A safety cover on a power box slides up 20 mm before a breaker can be used. You have the fixed rail that it runs on.

Datum: the front's outer face at its lower edge, on the cover's centreline; x right, z up. The front ends at z 85; the rail may rise to z 125.

- Fixing holes in the front: M3 at (±5, 66), M4 at (0, 76).
- The cover is a channel 29.6 mm wide inside, and its inner face runs 16.2 mm out.
- It carries two bushes at (±5.5, 87) when down: neck 5 mm across and 1.8 long, then a 10 mm head.
- The cover must stop 0.2 mm beyond each end of its stroke.
- Its M4 locking screws need thread at (0, 118) when down and (0, 76) when up.
- Below z 55 a breaker handle swings.

Somebody may pull the cover's knob with 50 N. It must be earthed. 2,000 a year.

A channel inside the cover's channel guides it on three sides. This one is 29 mm wide and 16 mm deep, leaving 0.3 mm a side and 0.2 mm in front. It runs from z 58, above the handle, to z 125.

Two upright slots, 25.4 x 5.8 mm, take the bush necks. Their length less the 5 mm neck is 20.4 mm: the stroke plus 0.2 mm at each end, so the slots themselves are the stops. The 1.5 mm web leaves the 1.8 mm necks free to slide after the 0.2 mm gap.

Holes take clinched fasteners: an M4 nut at z 118, two M3 standoffs at z 66 and an M4 standoff at z 76. That last one both fixes the rail and receives the cover's screw when raised, so one fastener does two jobs.

It is galvanised steel, laser-cut and bent twice. It stays bare, because paint would fill the sliding gaps and insulate the earth contact.

CAD program (CadQuery, mm):

```python
"""Cover guide."""

import cadquery as cq

WALL = 1.5  # bears a pull on the cover
CLINCH_M4_HOLE = 5.4
STANDOFF_D = 4.2
LOCK_STANDOFF_D = 7.1
COVER_TOP = 125
SWITCH_SCREW_Z, LOCK_SCREW_Z = 118, 56
STROKE = 20
OVERTRAVEL = 0.2  # at either stop, the screw's cone point finds its thread
GUIDE_W, GUIDE_D, GUIDE_END, GUIDE_TOP = 29, 16, 58, COVER_TOP
PAIR = (-5.5, 5.5)  # studs and slots either side of the middle
GUIDE_STUD_Z, BRACKET_Z = 87, 66
STANDOFFS = [(x, BRACKET_Z) for x in (-5, 5)]
LOCK_Z = LOCK_SCREW_Z + STROKE  # a third standoff, which also takes the lock screw
BUSH_D = 5
GUIDE_SLOT = (STROKE + 2 * OVERTRAVEL + BUSH_D, 5.8)

height = GUIDE_TOP - GUIDE_END
channel = (
    cq.Workplane("XY", origin=(0, -GUIDE_D + WALL, GUIDE_END))
    .box(GUIDE_W - 2 * WALL, GUIDE_D - WALL, height, centered=(True, False, False))
    .edges("|Z").edges("<Y").fillet(WALL)
)
holes = (
    cq.Workplane("XZ", origin=(0, -GUIDE_D, 0))
    .pushPoints([(x, GUIDE_STUD_Z + STROKE / 2) for x in PAIR])  # their ends stop the cover
    .slot2D(*GUIDE_SLOT, angle=90)
    .pushPoints([(0, SWITCH_SCREW_Z)])
    .circle(CLINCH_M4_HOLE / 2)
    .pushPoints([(0, LOCK_Z)])
    .circle(LOCK_STANDOFF_D / 2)
    .pushPoints(STANDOFFS)
    .circle(STANDOFF_D / 2)
    .extrude(-WALL)
)
guide = (
    cq.Workplane("XY", origin=(0, -GUIDE_D, GUIDE_END))
    .box(GUIDE_W, GUIDE_D, height, centered=(True, False, False))
    .edges("|Z").edges("<Y").fillet(2 * WALL)
    .cut(channel)
    .cut(holes)
)

result = guide
```
